The rotor core of a servo motor, 100 mm long, is stacked from sheets that carry magnetic flux and pass 25 N m to the shaft. The shaft's seat is 36.04 mm across with one groove 5 mm wide, its floor 15.6 mm from the axis. Eight arc magnets with an inner radius of 30.5 mm sit round each half of the core, with 1.8 mm between neighbours; the front half's magnets are centred 3.75° to one side of the groove and the rear half's 3.75° to the other, and assembly needs something to space them by. At 10,000 motors a year, tooling for more than one sheet shape is unwelcome.

Flux and quantity decide the process: two million sheets a year if each is 0.5 mm thick. They are stamped from M400-50A on a compound die, which cuts bore and rim together so that they run true.

The sheet is 61 mm across, to match the magnets, with a 36 mm bore that presses onto the seat. A tab 4.9 mm wide and 2 mm high runs in the shaft's groove. At peak torque it carries 25 N m / 17 mm = 1,470 N on flanks that touch over about 1.5 mm of height and 100 mm of stack, about 10 MPa.

Eight ribs, 1.6 mm wide and 1.2 mm high, space the magnets with 0.1 mm on each side.

The pattern of ribs is turned so that the tab lies 3.75° from the middle of a magnet. Turning a sheet over puts it 3.75° to the other side. Half the stack goes on reversed, and one die serves both halves.

The part in FreeCAD (millimetres):

```python
"""Rotor lamination."""

import FreeCAD as App
import Part
from FreeCAD import Vector

SHEET_T = 0.5
POLES, STAGGER = 8, 7.5
CORE_D, CORE_BORE = 61, 36
SPACER_W, SPACER_H = 1.6, 1.2  # ribs between the magnets
TAB_W, TAB_H = 4.9, 2
POLE_OFFSET = STAGGER / 2  # from the tab to the middle of a magnet

O, Z = Vector(0, 0, 0), Vector(0, 0, 1)


def rounded_block(x, length, width, radius):
    """Block of sheet thickness centred on (x, 0), with rounded upright edges."""
    block = Part.makeBox(length, width, SHEET_T, Vector(x - length / 2, -width / 2, 0))
    upright = [e for e in block.Edges if e.BoundBox.ZLength > SHEET_T / 2]
    return block.makeFillet(radius, upright)


# The first rib lies on +x until the whole disc is turned
spacer = rounded_block(CORE_D / 2, 2 * SPACER_H, SPACER_W, 0.3)
spacers = [spacer.rotated(O, Z, i * 360 / POLES) for i in range(POLES)]
sheet = Part.makeCylinder(CORE_D / 2, SHEET_T).multiFuse(spacers).removeSplitter()
sheet = sheet.rotated(O, Z, POLE_OFFSET + 180 / POLES)

sheet = sheet.cut(Part.makeCylinder(CORE_BORE / 2, SHEET_T))
tab = rounded_block(CORE_BORE / 2, 2 * TAB_H, TAB_W, 0.3)
sheet = sheet.fuse(tab).removeSplitter()

result = sheet
Part.show(result)
```
